Four of these hold a 25 kg coil of welding wire from inside its bore, between two 3 mm reel flanges. Coils are 80 to 100 mm wide with bores from 275 to 305 mm, so each piece is set outward along a 9 mm wide radial slot in both flanges. An M8 screw fixes it to the inner flange; at the other end an M8 stud with a wing nut draws the loose outer flange against the wire. One piece may have to carry the whole coil for a moment. A year's machines need 120.

The wing nuts must press the flange on the wire, not on the rods, so the rod has to be shorter than the narrowest coil: 76 mm against 80.

With the outer flange resting on the wire, the rod stands out from the inner flange alone. The whole coil on one rod gives 245 N x 50 mm = 12.3 N m, which is 33 MPa in a 16 mm round with an M8 hole. Inside its chamfer the end face is 15 mm across, but along the slot it rests only 6 mm from its centre, so the M8 screw needs 2.1 kN of preload to keep it from rocking. This 15 mm face also bridges the 9 mm slot with 3 mm on each side.

Both ends have M8 threads 16 mm deep, with 4 mm of wall round them. Bright bar in 303 needs no coating where the wire rubs and cuts freely, so the work is facing, chamfering and tapping.

CAD program (OpenSCAD, mm):

```openscad
// Reel rod. It is shorter than the narrowest coil, so that the wing nuts draw the flange against the wire.

$fn = 96;

PITCH = 1.25;  // of an M8 thread
LEAD_IN = 0.5;
ROD_D = 16;
ROD_L = 76;
ROD_THREAD = 16;
THREAD_D = 8;
TOP_CHAMFER = 1;
EPS = 0.01;

// A hole from z = 0 down.
module hole(diameter, depth) {
    translate([0, 0, -depth])
        cylinder(d = diameter, h = depth + EPS);
}

// The thread at its full diameter, and the core hole that runs on below it.
module blind_thread(size, pitch, depth) {
    hole(size, depth);
    hole(round((size - pitch + 0.01) * 10) / 10, depth + ceil(3 * pitch));
}

difference() {
    // The half section (radius, z) is turned about z.
    rotate_extrude()
        polygon([
            [0, 0],
            [ROD_D / 2 - LEAD_IN, 0],
            [ROD_D / 2, LEAD_IN],
            [ROD_D / 2, ROD_L - TOP_CHAMFER],
            [ROD_D / 2 - TOP_CHAMFER, ROD_L],
            [0, ROD_L]
        ]);

    translate([0, 0, ROD_L])
        blind_thread(THREAD_D, PITCH, ROD_THREAD);
    mirror([0, 0, 1])
        blind_thread(THREAD_D, PITCH, ROD_THREAD);
}
```
